Two of a small quadcopter's four rotors turn clockwise seen from above, and this propeller lifts 0.36 N at 50,000 rpm for at most 1.7 mN m of torque. It sits on a motor's 3 mm wide seat, from which a plain round shaft of 1.0 mm rises 3.4 mm with no thread or flat, and it turns in a round duct of 36.5 mm bore that reaches from 0.8 below the seat to 3.2 above it. It must keep its grip in dry and damp air, survive knocks on the blades and come off for replacement; the yearly need is 60,000.

A plain shaft leaves a press fit. PA6 suits it: the bore's skin can yield without cracking, where polycarbonate tends to crack under lasting stress.

The top 1.4 mm of the bore is moulded at 0.93 ±0.03 mm, so at least 0.04 mm of interference remains. Below it a 1.02 mm guide takes knocks on the blades. The propeller is pressed on after the nylon has taken up moisture.

Three blades reach 35 mm across, 0.75 mm short of the duct. They are cambered, with a round nose, and thin from 1.1 mm at the root to about 0.85 mm at the tip. The tail is 0.35 mm.

One blade is about 6 x 0.8 x 14 mm, or 0.08 g. At full speed it pulls 0.00008 kg x 0.0103 m x (5,236 rad/s)² = 23 N, about 6 MPa over its 3.9 mm² root.

The 6.5 mm hub is cored from below to even out its walls.

CAD program (build123d, mm):

```python
"""Propeller CW."""

import functools
import math
from build123d import *

SHAFT_D = 1
PROP_D, BLADES, HUB_D, HUB_H = 35, 3, 6.5, 3.4
PROP_PRESS = 0.07
PROP_GRIP_L = 1.4
PROP_GUIDE_PLAY = 0.02
PROP_LEAD_IN = 0.3
HUB_CORE = (3, 4.9, 2.4)  # inner and outer diameter and depth of the coring
BLADE_Z = 1.7
BLADE_TAIL = 0.35
BLADE_ROWS = [(1.8, -1.2, 2.3, 1.8, 0.1, 1.1), (4, -1.6, 3.4, 2.3, 0.2, 1.1), (6, -1.85, 4.05, 2.5, 0.3, 1.05), (8, -2.05, 4.5, 2.5, 0.35, 1), (10, -2.4, 4.55, 2.4, 0.35, 1),
              (12, -2.75, 4.2, 2.2, 0.35, 0.95), (14, -3.1, 3.55, 1.9, 0.3, 0.9), (16, -3.5, 2.45, 1.5, 0.25, 0.9), (18, -3.85, 0.8, 1.1, 0.2, 0.85)]


def blade_line(row, share, lift=0.0):
    """A point of a blade section: share runs from the trailing to the leading edge, lift from the underside (-1) to the back (1)."""
    y, trail, lead, rise, camber, thickness = row
    belly, aft = 4 * share * (1 - share), 1 - share
    depth = math.sqrt(aft) * (BLADE_TAIL + share * (1.5 * math.sqrt(3) * thickness - 1.5 * BLADE_TAIL))
    return Vector(trail + (lead - trail) * share, y, BLADE_Z + rise * (share - 0.5) + camber * (belly - 0.5) + lift * depth / 2)


def blade_section(row):
    """From the tail along the underside, round the nose, and back over the top."""
    steps = range(-6, 7)
    skin = [blade_line(row, 1 - (k / 6) ** 2, math.copysign(1, k)) for k in steps]
    return Wire([Edge.make_spline(skin, parameters=list(steps)), Edge.make_line(skin[-1], skin[0])])


@functools.cache
def make_propeller_cw():
    """Turns clockwise, seen from above; the first blade points to +y."""
    with BuildPart() as propeller:
        with PolarLocations(0, BLADES):
            add(Solid.make_loft([blade_section(row) for row in BLADE_ROWS]))
        Cylinder(PROP_D / 2, 4 * HUB_H, mode=Mode.INTERSECT)
        with BuildSketch(Plane.XZ) as hub:
            Polygon((0, 0), (HUB_D / 2, 0), (HUB_D / 2 - 0.04, HUB_H), (0, HUB_H), align=None)
            fillet(hub.vertices().group_by(Axis.Y)[-1].sort_by(Axis.X)[-1], 0.4)
        revolve(axis=Axis.Z)
        inner, outer, depth = HUB_CORE
        grip, guide, step = (SHAFT_D - PROP_PRESS) / 2, (SHAFT_D + PROP_GUIDE_PLAY) / 2, HUB_H - PROP_GRIP_L
        with BuildSketch(Plane.XZ):
            Polygon((inner / 2, 0), (outer / 2, 0), (outer / 2 - 0.05, depth), (inner / 2 + 0.05, depth), align=None)
            Polygon((0, 0), (guide + PROP_LEAD_IN, 0), (guide, PROP_LEAD_IN), (guide, step - 0.2), (grip, step), (grip, HUB_H), (0, HUB_H), align=None)
        revolve(axis=Axis.Z, mode=Mode.SUBTRACT)
    return propeller.part


result = make_propeller_cw()
```
